Over the electronics of a robot joint sits this cover, which service staff remove to reach boards and brake. Heights count from the tops of four M3 posts, on Ø99 at 45°, that carry it. Its edge meets a soft sealing band on a slanted plane, 41.1 mm below the posts on one side and 1.6 mm below on the other, across the joint's Ø121 body. The band has a tongue that stands 1.5 mm up inside the edge. Leads arch up to 1 mm above the posts. People may lean on it; dust and splashes must stay out (IP54). With two on each robot, 800 are needed a year.

A deep, slanted, curved cover at 800 a year repays a simple mould, so it is PC-ABS, which takes knocks. The walls are 2.2 mm. The skin narrows from the body's Ø121 toward a Ø117 crown, which gives at least 1° of draft, and no feature needs a slide.

The screws sit in four open notches in the crown. Each has a 2.5 mm floor that lies on its post, so a push on the cap goes into the posts. The walls behind the notches are thinned to 1.6 mm, draft included, so that the outside doesn't sink, and the inside corners under the crown are rounded to 3 mm. The ceiling is 5.3 mm above the posts, clear of the leads.

CAD program (build123d, mm):

```python
"""Large cap. z = 0 lies on the joint's axis, 144.1 below the tops of the posts; the edge is high toward +x."""

import math
from types import SimpleNamespace as Sizes
from build123d import *

CLEAR = {2: 2.4, 2.5: 2.9, 3: 3.4, 4: 4.5, 5: 5.5, 6: 6.6, 10: 11}
LARGE_RING = Sizes(name="Large", d=116, rim=5.5, height=16, socket=104, floor=7, pilot=60, circle=80, axial=(5, 12), radial=(4, 12), level=11, thread=10.3, dowel=("Ring dowel", 5, 16))
BEARING_WIDTH = 7
TUBE_SEAT = 15
ENCODER = (35, 3.5)
BOARD = 1.6
LOWER_POST = 25
ENCODER_POST = 15
CAP_ROOM = 8.3
READ_HEAD = 0.9
AIR_GAP = 0.4
POST_SHIM, RING_SHIM = (3.1, 6, 0.5), (TUBE_SEAT, 17, 1)  # bore, outside and mean thickness; chosen from 0.1 to 1 and from 0.2 to 1.8 to set the two air gaps
RATCHET = 2.4
RATCHET_LIFT = 3.8
RATCHET_PLAY = 0.6
CLUTCH_SPRING = (41.6, 25.5, 0.5, 1.4)
CLUTCH_SQUEEZE = 0.65
CLUTCH_WASHER = (34, 1)
PIN_STEM = 3
GUARD_PLAY = 1.1
CAP_WALL = 2.2
CAP_EDGE = 7
CAP_FLOOR = 2.5
CAP_NOTCH = 6.6
CAP_COVE, NOTCH_WALL, NOTCH_FILLET = 3, 1.5, 0.4  # radius under the crown; the wall behind a screw's notch, thin so that the skin doesn't sink; radius beside the screw's head
RATIO, GEAR_EFFICIENCY = 100, 0.69


def drive(**sizes):
    """Gear, motor, brake and boards of one size, with the levels at which they stand."""
    s = Sizes(**sizes)
    s.gear_back = s.face + s.length
    s.shoulder = s.gear_back + s.plate
    s.front_bearing = s.face - 0.5 - BEARING_WIDTH
    s.floor = s.front_bearing - s.wave[3]
    s.rear_bearing = s.shoulder - 2 - BEARING_WIDTH
    s.stack_at = s.shoulder + s.clear + s.overhang
    s.ratchet = s.deck + RATCHET_LIFT
    s.clutch_seat = s.ratchet - CLUTCH_SPRING[3] - (s.springs - 1) * CLUTCH_SPRING[2] + CLUTCH_SQUEEZE
    s.tip = s.pin_r - PIN_STEM / 2 - RATCHET_PLAY
    s.guard = s.tip + GUARD_PLAY
    s.circlip = s.ratchet + RATCHET + CLUTCH_WASHER[1]
    s.encoder_board = s.deck + POST_SHIM[2] + ENCODER_POST
    s.motor_ring = s.encoder_board - READ_HEAD - AIR_GAP - ENCODER[1]
    s.output_ring = s.encoder_board + BOARD + READ_HEAD + AIR_GAP
    s.tube_shoulder = s.output_ring - RING_SHIM[2]
    s.drive_board = s.deck + LOWER_POST
    s.kt = math.sqrt(3) / 2 * 48 / (s.free_rpm * math.pi / 30)  # N m for each ampere of a phase's crest
    s.rated = round(s.torque * (RATIO + 1) * GEAR_EFFICIENCY)
    return s


LARGE_DRIVE = drive(name="Large", size=25, ring=LARGE_RING, face=16, length=34, spline=(85, 10), cup=64, circle=76, m=4, output_screws=16, output_screw=20, flex=3, gear_screw=35, plate=4,
                    gear=110, gear_circle=102, gear_screws=12, race=91, bearing=("6807", 35, 40.2, 47), wave=(46.6, 39.2, 0.6, 2.2, 90), shaft_bore=29, tail=72,
                    motor=85, stack=20, overhang=4.5, clear=1, gap=63, rotor_bore=51, rim=2.2, deck=84.5, springs=5, pin_r=48, post_r=49.5, posts=(45, 135, 225, 315), legs=(67, 180, 290), board_r=53,
                    average=140, peak=157, speed=180, torque=2, free_rpm=3400, amps=20, grams=(360, 95, 170), gear_grams=(178, 330, 116), race_grams=(405, 430))


def module(**sizes):
    s = Sizes(**sizes)
    s.bottom = s.ring.height + 0.5
    s.top = s.drive.drive_board + BOARD + s.post + CAP_ROOM
    return s


LARGE = module(name="Large", drive=LARGE_DRIVE, ring=LARGE_RING, neck=LARGE_RING, barrel=121, crown=117, disc=86, out=78, port=68, rim=(87, 139), trim=(16, 3.5), blend=(2, 3),
               room=113, pocket=(30, 82), post=33)
DOWN = (Align.CENTER, Align.CENTER, Align.MAX)


def half_section(*corners):
    """A closed outline of (radius, z) corners, to be revolved; a list among them is a smooth run."""
    with BuildSketch(Plane.XZ) as sketch:
        with BuildLine():
            at = corners[0]
            for corner in (*corners[1:], corners[0]):
                Spline(at, *corner) if isinstance(corner, list) else Line(at, corner)
                at = corner[-1] if isinstance(corner, list) else corner
        make_face()
    return sketch.sketch


def barrel_radius(j, z):
    """The barrel is fullest at the low side of the cap."""
    end, d = (j.bottom, j.ring.d) if z < j.rim[0] else (j.top - CAP_EDGE, j.crown)
    return j.barrel / 2 - (j.barrel - d) / 2 * ((z - j.rim[0]) / (end - j.rim[0])) ** 2


def barrel_line(j, low, high, inset=0):
    return [(barrel_radius(j, z) - inset, z) for z in (low + (high - low) * k / 8 for k in range(9))]


def slant(j, trim=0, lift=0):
    """The plane of the housing's rim; with trim = 1, that of the cap's edge."""
    low, high = (z + trim * t + lift for z, t in zip(j.rim, j.trim))
    return Plane((0, 0, (low + high) / 2), x_dir=(j.barrel, 0, high - low), z_dir=(low - high, 0, j.barrel))


def post_places(s, z):
    return [Rot(0, 0, angle) * Pos(s.post_r, 0, z) for angle in s.posts]


def cap_body(j):
    """The cap as a solid, with its dished top and the notches for the screws."""
    edge, crown, disc = j.top - CAP_EDGE, j.crown / 2, j.disc / 2
    line = barrel_line(j, j.rim[0] - 5, edge)
    with BuildPart() as body:
        revolve(half_section((0, line[0][1]), line[0], line[1:], [(crown - 0.9, edge + 2.7), (crown - 3.2, edge + 4.6)], (disc + 1.5, j.top), (disc, j.top), (disc - 0.8, j.top - 0.8), (0, j.top - 0.8)), Axis.Z)
        for place in post_places(j.drive, j.top - CAP_ROOM + CAP_FLOOR):
            with BuildSketch(Plane(place)):
                SlotCenterPoint((10, 0), (20, 0), CAP_NOTCH)
            extrude(amount=CAP_ROOM, taper=-2, mode=Mode.SUBTRACT)
        seats = body.faces().filter_by(Plane.XY).group_by(Axis.Z)[1]
        fillet([side for seat in seats for side in seat.edges().sort_by(lambda side: math.hypot(side.center().X, side.center().Y))[:3]], NOTCH_FILLET)
    return body.part


def cap_room(j):
    edge = j.top - CAP_EDGE
    line = barrel_line(j, j.rim[0] - 8, edge, CAP_WALL)
    outline = half_section((0, line[0][1]), line[0], line[1:], (j.crown / 2 - 4, edge + 2.4), (j.disc / 2 + 0.6, j.top - 2.3), (j.disc / 2 - 2, j.top - 3), (0, j.top - 3))
    with BuildPart() as room:
        with BuildSketch(Plane.XZ) as coved:
            add(Plane.XZ.to_local_coords(outline))
            fillet([corner for corner in coved.vertices() if corner.X > 1 and corner.Y > edge - 1], CAP_COVE)
        plain = revolve(axis=Axis.Z)
        with BuildSketch(Plane.XY.offset(j.top - CAP_ROOM)):
            with Locations(*post_places(j.drive, 0)):
                SlotCenterPoint((10, 0), (20, 0), CAP_NOTCH + 2 * NOTCH_WALL)
        bosses = extrude(amount=CAP_ROOM, taper=-2, mode=Mode.SUBTRACT)
        fillet(new_edges(plain, bosses, combined=room.part), NOTCH_WALL / 2)
        with Locations(*post_places(j.drive, j.top - CAP_ROOM + CAP_FLOOR)):
            Cylinder(CLEAR[3] / 2, CAP_FLOOR + 1, align=DOWN)
    return room.part


j = LARGE

with BuildPart() as piece:
    add(cap_body(j))
    split(bisect_by=slant(j, 1))
    add(cap_room(j), mode=Mode.SUBTRACT)

result = piece.part
```
